Please design the lid over the electronics of a palm-sized four-rotor toy. It also has to steady the motors. Heights are from the floor.

The frame's top is at z = 18: a hub 32 mm square with 9 mm corners, and four arms about 8 mm wide that carry motor wires. The motors, 7 mm across, stand at radius 32.5 and end at z = 23. Tolerances may shift their radius by 0.1 mm. Each pulls up with 0.16 N, and far harder in a crash. Blades sweep 19 mm round each motor, no lower than z = 24.5. The propellers' hubs, 4 mm across, reach down to z = 23.4.

The circuit board's top is level with the frame's. It rests on ribs at (±5.9, ±13.9) and must not lift. A receiver 4.6 mm across rises from its middle to z = 28 and needs a clear view. Lead pairs 2.2 mm thick leave along the diagonals. Screws of 1.4 mm come up through the arms at radius 23 and end at z = 17.5. The arms are hollow, with their floor at z = 14.35. Yearly need: 200,000.

Lid, wire covers and motor clamps are one PP moulding with a skin of 0.85 mm, so one piece closes the hub and all four arms.

The top is part of a sphere of 32 mm radius, 25.5 mm high in the middle. It has fallen to about 22.5 mm where the blade tips pass over it.

Each arm ends in a collar. Its flanks are 6.95 mm apart and press on the 7 mm can. Along the arm the opening is 7.3 mm long, which takes up the shift in the motor's radius. Two claws, 2.4 mm wide and 0.8 thick, reach over the can with 0.1 mm of play and stop it from pulling out.

Four pins of 1.4 mm stand over the board's ribs and hold it down. The receiver looks through a 5 mm hole, and notches 2.6 mm wide let the leads out. Screw bosses of 3 mm reach down into the arms.

CAD program (CadQuery, mm):

```python
"""Hub cover."""

import math
import cadquery as cq

DRAFT = math.tan(math.radians(1))
PRESS = 0.05
PLAY = 0.2
DECK = 18  # top of the frame, where the hub cover lies
SKIN = 0.85
HUB = 32
HUB_CORNER = 9
ARM_ROOT, ARM_END, ARM_FOOT = 8.4, 7.2, 13.5
MOTOR_R = 32.5
MOTOR_D = 7
MOTOR_L = 16
MOTOR_Z = 7
CUP_D = 9
HUB_SCREW_R = 23
TINY_SCREW_D = 1.4
COLLAR_PLAY = 0.3  # of each motor in the cover's collar, along the arm
CLAW_W, CLAW_IN, CLAW_T, CLAW_GAP = 2.4, 2.7, 0.8, 0.1  # two hold each motor down
LEAD_D = 2.2
COVER_TOP, COVER_CROWN, COVER_ARM, COLLAR_TOP = 25.5, 32, 19.8, 22
EYE_D, EYE_TOP = 4.6, 28
BOARD_RESTS = [(x, y) for x in (-5.9, 5.9) for y in (-13.9, 13.9)]  # ribs under the board, with the cover's pins over them


def slab(length, width, radius, *levels):
    """A solid through one rectangle at several levels (z, inset): draft and chamfers."""
    sketches = []
    for z, inset in levels:
        sketch = cq.Sketch().rect(length - 2 * inset, width - 2 * inset)
        if radius:
            sketch = sketch.vertices().fillet(radius - inset)
        sketches.append(sketch.moved(cq.Location((0, 0, z))))
    return cq.Workplane().placeSketch(*sketches).loft(ruled=True)


def peg(at, diameter, z0, z1, draft):
    """A round pin of that diameter at z0, which narrows toward z1; a negative draft widens it."""
    height = z1 - z0
    cone = cq.Solid.makeCone(diameter / 2, diameter / 2 - height * draft, height, cq.Vector(*at, z0))
    return cq.Workplane(obj=cone)


def around(shape, count=4, start=0):
    turns = [shape.rotate((0, 0, 0), (0, 0, 1), start + 360 * k / count) for k in range(count)]
    return cq.Workplane().newObject([s for turn in turns for s in turn.vals()])


def arm_outline(z, inset):
    x0, x1 = 10, MOTOR_R - 1
    slope = (ARM_ROOT - ARM_END) / 2 / (x1 - x0)
    side = inset * math.hypot(1, slope)
    y0 = ARM_ROOT / 2 - slope * inset - side
    y1 = ARM_END / 2 + slope * inset - side
    x0, x1 = x0 + inset, x1 - inset
    corners = [(x0, -y0), (x1, -y1), (x1, y1), (x0, y0), (x0, -y0)]
    return cq.Sketch().polygon(corners).moved(cq.Location((0, 0, z)))


def cover_body(wall=0):
    """The hub cover's outside, or with wall the room in it."""
    foot = DECK - bool(wall)
    top = COVER_TOP + 1
    crown = cq.Workplane("YZ", origin=(0, 0, COVER_TOP - COVER_CROWN)).sphere(COVER_CROWN - wall)
    hub = slab(HUB, HUB, HUB_CORNER, (foot, wall), (top, wall + (top - foot) * DRAFT)).intersect(crown)
    arm = (
        cq.Workplane()
        .placeSketch(
            arm_outline(foot, wall),
            arm_outline(COVER_ARM - 0.6 - wall / 2, wall + 0.05),
            arm_outline(COVER_ARM - wall, wall * 0.6 + 0.7),
        )
        .loft(ruled=True)
    )
    if wall:
        cup = cq.Workplane(origin=(MOTOR_R, 0, foot - 1)).circle(CUP_D / 2).extrude(COVER_TOP - foot + 1)
        arm = arm.cut(cup)
    return hub.union(around(arm))


def lead_notches():
    notch = slab(8, LEAD_D + 0.4, None, (DECK - 1, 0), (DECK + LEAD_D + 0.2, 0.1))
    return around(notch.translate((HUB / 2 + 1, 0, 0)), 4, 45)


def collar_slot():
    """A slot along the arm, up to the claws: its flanks press on the motor, and its length lets cover and frame shrink differently."""
    along_arm, across = MOTOR_D + COLLAR_PLAY, MOTOR_D - PRESS
    slot = slab(
        along_arm, across, across / 2 - 0.05,
        (DECK, -0.25), (DECK + 2.5, 0), (MOTOR_Z + MOTOR_L + CLAW_GAP, 0),
    )
    return slot.translate((MOTOR_R, 0, 0))


part = (
    cover_body()
    .union(around(peg((MOTOR_R, 0), CUP_D + 0.2, DECK, COLLAR_TOP, DRAFT)))
    .cut(cover_body(SKIN))
    .cut(lead_notches())
)

bore, under = MOTOR_D / 2, MOTOR_Z + MOTOR_L + CLAW_GAP
outer, top = CUP_D / 2, under + CLAW_T
hook = (
    cq.Workplane("YZ")
    .polyline([
        (bore, COLLAR_TOP), (outer, COLLAR_TOP), (outer - 0.08, top),
        (CLAW_IN + 0.1, top), (CLAW_IN, under), (bore, under),
    ])
    .close()
    .revolve(360, (0, 0, 0), (0, 1, 0))
    .faces(">Z")
    .edges(cq.selectors.RadiusNthSelector(-1))
    .fillet(0.5)
)
claws = hook.intersect(
    slab(2 * CUP_D, CLAW_W, None, (COLLAR_TOP - 1, 0), (top + 1, (top - COLLAR_TOP + 2) * DRAFT))
)
part = (
    part.union(around(claws.translate((MOTOR_R, 0, 0))))
    .cut(around(collar_slot()))
    .cut(cq.Workplane(origin=(0, 0, DECK)).circle(EYE_D / 2 + PLAY).extrude(EYE_TOP - DECK))
)

# Screw bosses, and pins that hold the board down
part = part.union(around(peg((HUB_SCREW_R, 0), 3, ARM_FOOT + SKIN, COVER_ARM - 0.3, -DRAFT)))
part = part.cut(around(peg((HUB_SCREW_R, 0), 0.85 * TINY_SCREW_D, ARM_FOOT, COVER_ARM - SKIN, DRAFT)))
room = cover_body(SKIN / 2)
for at in BOARD_RESTS:
    part = part.union(peg(at, 1.4, DECK, COVER_TOP, -DRAFT).intersect(room))

result = part
```
